Lower half of the gearbox of a small floor robot, 200,000 a year. Datum: turret axis and the case's underside, which closes a round well of radius 30.8. All in mm.
- Turret stem, 6 across, turns at (0, 0), round a 3 mm drive shaft that runs on up to the cover. A wall bump loads it sideways with 8 N, just below the datum. A 10 mm collar sits on it from +2.2, a thrust washer below -4.
- Motor hangs at (0, -43), its face at +7.5: can 24.2 with flats 18.3 apart, boss 8.
- 2 mm gear pins at (0, -30.5), (13.5, -30.5), (9.8, -13.9). Gears start at +9.8, +5.4, +5.4.
- Pad drive shaft, 3 across, at (43.5, -51.3), in a 6 x 4 bronze bush from -12 to -8. Its wheel, radius 26.7, runs above +10, and a clip on the shaft lies at +2.4.
- Chassis posts at (-20, 34), (-23, -56), (46, -7).
- Lamp in the chassis at (40, -32), its back at -14.7, with two legs upward, 2.54 apart along y. The case keeps it down.
- Cover seated at +16.6, with a register 1.5 deep inside the wall. It holds the upper bearings of both shafts, and so takes the turret's tilt.

Gears are greased; splashes come from below.

Gear centres must hold to each other, so one ABS moulding carries all the pins, the motor and the lower bearings. The 1.6 mm floor also roofs the turret well. A 2 mm spigot, 0.2 mm smaller in radius, centres it there, and three ears reach the chassis posts.

The wall follows the train like a belt and leaves 1.3 mm round the largest wheel. The motor's boss presses into a raised cup whose flats stop the can from turning. Pins press into 5 mm bosses of different heights, which set each gear's level.

The stem's journal is only 4 mm long, with 0.2 mm of play, because a longer one could cock when the turret tilts. The bush sits in a deep boss, close to the load on its shaft. Pin holes form on the core side and both bearings on the cavity side. Four screw bosses, cored from below, take the cover.

The model, in build123d:

```python
"""Gearbox case. Heights count from the ground under the robot: the case's underside, the brief's datum, lies at z = 33."""

import math
from build123d import *

DRAFT = 1
SLIGHT_DRAFT = 0.6  # ribs, bores and running faces
STOUT_RIB = 1.4
END_PLAY = 0.3
RUN = 0.2  # play of a moulded bore on its pin or shaft
GRIP, PIN_GRIP = 0.03, 0.02  # a moulded hub is this much under its shaft, or under a pin of 2 mm
BLEND = 0.8  # on the corners of the large mouldings; where two walls meet, the outside has one wall more
ROOT = 0.5  # at the roots of ribs and bosses
PILOT_D, PILOT_L, CLEAR_D, BOSS_D = 2.1, 7.2, 3, 5.6
CHASSIS_T = 1.8
TURRET_WELL_R = 30.8
SPIGOT_H = 2
SPIGOT_GAP = 0.2
CRADLE_PLAY = 0.3
LENS_Z = 14
LENS_DEPTH = 1.9
SHAFT_D = 3
PIN_D = 2
PIN_L = 16
TURRET_TOP_Z = 27.4
JOURNAL_D = 6
JOURNAL_BOSS_D = 10
JOURNAL_Z = 29
JOURNAL_TOP_Z = 35
MODULE = 0.5
RING_MODULE = 1.25
SHIFT = 0.35
MOTOR_TEETH, FIRST_TEETH, SECOND_TEETH, PINION_TEETH = 10, 40, 42, 12
SECOND_PINION_TEETH, IDLER_TEETH, OUTPUT_TEETH = 14, 54, 14  # the robot outruns the rim of its pad, or a damp pad would spin the body
TAKE_OFF_TEETH, RING_PINION_TEETH, RING_TEETH = 104, 12, 120  # the pad's shaft turns a ring gear on the pad; a faster pad would spin the robot's body
RING_RELIEF = 0.25  # the shaft's pinion stands this far out of full mesh with the ring gear, so that a bump on the pad can't jam the teeth
LOW_MESH = (38.4, 42.2)
MID_MESH = (43, 45.8)
FIRST_FOOT_Z = MID_MESH[0] - 0.2
CLIP_Z = 35.4
RING_PINION_Z, RING_PINION_H = 13.3, 7.4
BUSH_D, BUSH_L, BUSH_Z = 6, 4, RING_PINION_Z + RING_PINION_H + END_PLAY
CASE_Z = 33
CASE_T = 1.6
CASE_LIP = 1.2
COVER_Z = 49.6
CASE_SCREWS = [(-10, 7), (-10, -61), (14, -67.5), (35, -18)]
CASE_EARS = [(-20, 34), (-23, -56), (46, -7)]
LENS_AT = (40, -32)
TIP_ROOM = 1.3  # between the take-off wheel's teeth and the wall
MOTOR_Y, MOTOR_Z = -43, 40.5
PIN_Z = COVER_Z + CASE_T - PIN_L
MOTOR_D = 24.2
MOTOR_FLATS = 18.3
MOTOR_BOSS = 8
LED_DOME_Z = 6.1
LAMP_Z = LENS_Z - LENS_DEPTH + LED_DOME_Z + 0.1


def polar(radius, angle):
    return radius * math.cos(math.radians(angle)), radius * math.sin(math.radians(angle))


def bearing_of(start, end):
    return math.degrees(math.atan2(end[1] - start[1], end[0] - start[0]))


def centres(teeth, other):
    return MODULE * (teeth + other) / 2


def placed_between(radius, gear, distance):
    """The axis that lies at radius from the turret's axis and at distance from a gear."""
    reach = math.hypot(*gear)
    turn = math.degrees(math.acos((radius**2 + reach**2 - distance**2) / (2 * radius * reach)))
    return polar(radius, bearing_of((0, 0), gear) + turn)


def lean(height, draft=DRAFT):
    return height * math.tan(math.radians(draft))


MOTOR_AT = (0, MOTOR_Y)
FIRST_AT = (0, MOTOR_Y + centres(MOTOR_TEETH, FIRST_TEETH))
SECOND_AT = (centres(PINION_TEETH, SECOND_TEETH), FIRST_AT[1])
IDLER_AT = placed_between(centres(IDLER_TEETH, OUTPUT_TEETH), SECOND_AT, centres(SECOND_PINION_TEETH, IDLER_TEETH))
TAKE_OFF_AT = placed_between(RING_MODULE * (RING_TEETH - RING_PINION_TEETH) / 2 - RING_RELIEF, SECOND_AT, centres(SECOND_TEETH, TAKE_OFF_TEETH))
CASE_R = MODULE * (TAKE_OFF_TEETH / 2 + 1 + SHIFT) + TIP_ROOM + CASE_T
CASE_ROUNDS = [(CASE_SCREWS[0], 7), (CASE_SCREWS[1], 7), (TAKE_OFF_AT, CASE_R), ((0, 4), 10)]  # centre and radius
CUT = Mode.SUBTRACT
UP = (Align.CENTER, Align.CENTER, Align.MIN)


def pillar(d, root, end, draft=DRAFT, mode=Mode.ADD):
    """A round boss or hole, d across at its root and drafted toward its end."""
    with Locations(Location((0, 0, root), (0 if end > root else 180, 0, 0))):
        if draft:
            Cone(d / 2, d / 2 - lean(abs(end - root), draft), abs(end - root), align=UP, mode=mode)
        else:
            Cylinder(d / 2, abs(end - root), align=UP, mode=mode)


def prism(outline, root, end, draft=DRAFT, mode=Mode.ADD, blend=0.0):
    """An outline extruded from its root, drafted toward its end; blend rounds that end."""
    face = outline.face().moved(Location((0, 0, root)))
    if face.normal_at().Z * (end - root) < 0:
        face = -face
    body = extrude(face, abs(end - root), taper=draft, mode=Mode.PRIVATE).solid()
    add(body.fillet(blend, body.edges().group_by(Axis.Z)[-1 if end > root else 0]) if blend else body, mode=mode)


def level(some_edges, *heights):
    """Those of the edges that lie flat at one of these heights."""
    return some_edges.filter_by(lambda edge: any(all(abs(edge.position_at(t).Z - z) < 0.001 for t in (0, 0.5, 1)) for z in heights))


def blend_root(*floors, radius=ROOT):
    """Rounds the corner where the last feature meets a floor at one of these heights."""
    fillet(level(edges(Select.LAST), *floors), radius)


def turned(points, mode=Mode.ADD):
    """A section of (radius, z) points, revolved about z; a third number rounds that corner."""
    with BuildSketch(Plane.XZ) as section:
        Polygon(*[point[:2] for point in points], align=None)
        for radius, z, blend in (point for point in points if len(point) == 3):
            fillet(section.vertices().sort_by_distance((radius, z, 0))[0], blend)
    add(revolve(section.sketch, Axis.Z, mode=Mode.PRIVATE), mode=mode)


def oblong(length, width, radius=0):
    with BuildSketch() as outline:
        if radius:
            RectangleRounded(length, width, radius)
        else:
            Rectangle(length, width)
    return outline.sketch


def boss(d, floor, end, draft=DRAFT, root=ROOT):
    """A round boss that flares into its floor with the radius root."""
    radius, sunk = d / 2, floor - math.copysign(0.1, end - floor)
    turned([(0, sunk), (radius + root + 0.1, sunk), (radius + root + 0.1, floor), (radius, floor, root), (radius - lean(abs(end - floor), draft), end), (0, end)])


def rib(length, width, root, end):
    prism(oblong(length, width), root, end, SLIGHT_DRAFT)


def pilot(mouth, way, draft=0):
    """A blind hole with a lead-in for a thread-forming screw; way is 1 upward, -1 downward."""
    floor, radius, taper = mouth + way * PILOT_L, PILOT_D / 2, lean(PILOT_L / 2, draft)
    turned([(0, mouth), (radius + 0.3, mouth), (radius + taper, mouth + way * 0.3), (radius - taper, floor), (0, floor)], CUT)


def bore(d, bottom, top, lead=0.3, draft=0):
    """A through hole with a lead-in at each mouth, d across at the bottom."""
    upper = d / 2 - lean(top - bottom - 2 * lead, draft)
    turned([(0, bottom), (d / 2 + lead, bottom), (d / 2, bottom + lead), (upper, top - lead), (upper + lead, top), (0, top)], CUT)


def case_outline(inset=0.0):
    """Tangents from round to round, as a belt would lie on them."""
    following = CASE_ROUNDS[1:] + CASE_ROUNDS[:1]
    normals = [bearing_of(a, b) - math.degrees(math.acos((r - s) / math.dist(a, b))) for (a, r), (b, s) in zip(CASE_ROUNDS, following)]
    with BuildSketch() as outline:
        with BuildLine():
            for k, ((centre, radius), (next_centre, next_radius)) in enumerate(zip(CASE_ROUNDS, following)):
                start, sweep = normals[k - 1], (normals[k] - normals[k - 1]) % 360
                arc = CenterArc(centre, radius - inset, start, sweep)
                Line(arc @ 1, Vector(next_centre) + Vector(polar(next_radius - inset, normals[k])))
        make_face()
    return outline.sketch


def motor_outline(more=0.0):
    with BuildSketch() as outline:
        Circle(MOTOR_D / 2 + more)
        Rectangle(2 * MOTOR_D, MOTOR_FLATS + 2 * more, mode=Mode.INTERSECT)
    return outline.sketch


def stem_d(z):
    """The turret's stem, which is drafted."""
    return JOURNAL_D - 2 * lean(z - TURRET_TOP_Z, SLIGHT_DRAFT)


floor, gear_pins = CASE_Z + CASE_T, [(FIRST_AT, FIRST_FOOT_Z), (SECOND_AT, LOW_MESH[0]), (IDLER_AT, LOW_MESH[0])]
with BuildPart() as case:
    with BuildSketch(Plane.XY.offset(CASE_Z)):  # the floor roofs the turret well
        Circle(TURRET_WELL_R + CHASSIS_T)
        add(case_outline(-CASE_LIP))
        for ear in CASE_EARS:
            SlotCenterPoint((0.8 * ear[0], 0.8 * ear[1]), ear, 10)
        with Locations(*CASE_EARS):
            Circle(CLEAR_D / 2, mode=CUT)
    extrude(amount=CASE_T)
    prism(case_outline(), floor, COVER_Z, SLIGHT_DRAFT)
    blend_root(floor, radius=BLEND)
    prism(case_outline(CASE_T), COVER_Z, floor, SLIGHT_DRAFT, CUT, BLEND)
    spigot = TURRET_WELL_R - SPIGOT_GAP
    turned([(spigot, CASE_Z), (spigot, CASE_Z - SPIGOT_H + 0.5), (spigot - 0.5, CASE_Z - SPIGOT_H),
            (spigot - STOUT_RIB, CASE_Z - SPIGOT_H), (spigot - STOUT_RIB, CASE_Z)])
    blend_root(CASE_Z)
    boss(JOURNAL_BOSS_D, CASE_Z, JOURNAL_Z, root=BLEND)  # the turret's journal
    pillar(JOURNAL_BOSS_D, floor, JOURNAL_TOP_Z)
    bore(stem_d(JOURNAL_Z) + RUN, JOURNAL_Z, CASE_Z, draft=SLIGHT_DRAFT)  # short, so that the tilt goes to the cover and can't cock it
    pillar(JOURNAL_D + 1.2, JOURNAL_TOP_Z, CASE_Z, mode=CUT)
    with Locations(MOTOR_AT):  # the flats of the can key the motor, its boss is pressed in
        prism(motor_outline(0.15 + CASE_T), floor, MOTOR_Z + CASE_T, SLIGHT_DRAFT, blend=BLEND + CASE_T)
        blend_root(floor)
        prism(motor_outline(0.15), CASE_Z, MOTOR_Z, SLIGHT_DRAFT, CUT, BLEND)
        bore(MOTOR_BOSS - GRIP, MOTOR_Z, MOTOR_Z + CASE_T, 0.2)
    for at, seat in gear_pins:
        with Locations(at):
            top = seat - END_PLAY / 2
            boss(5, floor, top)
            turned([(0, top), (PIN_D / 2 + 0.25, top), ((PIN_D - PIN_GRIP) / 2, top - 0.3), ((PIN_D - PIN_GRIP) / 2, PIN_Z), (0, PIN_Z)], CUT)
    with Locations(TAKE_OFF_AT):
        top = CLIP_Z - END_PLAY
        boss(BUSH_D + 3.2, CASE_Z, BUSH_Z, root=BLEND)
        pillar(SHAFT_D + 4.2, floor, top)
        pillar(BUSH_D - GRIP, BUSH_Z, BUSH_Z + BUSH_L, 0, CUT)
        pillar(SHAFT_D + 1, top, BUSH_Z + BUSH_L, mode=CUT)
    with Locations(LENS_AT):  # a blade between the lamp's legs keeps lamp and lens in
        rib(5, CASE_T, CASE_Z, LAMP_Z + CRADLE_PLAY)
        blend_root(CASE_Z)
    with Locations(*CASE_SCREWS):
        boss(BOSS_D + 0.5, floor, COVER_Z)
        pilot(COVER_Z, -1, SLIGHT_DRAFT)
        pillar(3.2, CASE_Z, COVER_Z - PILOT_L - 1.6, mode=CUT)

result = case.part
```
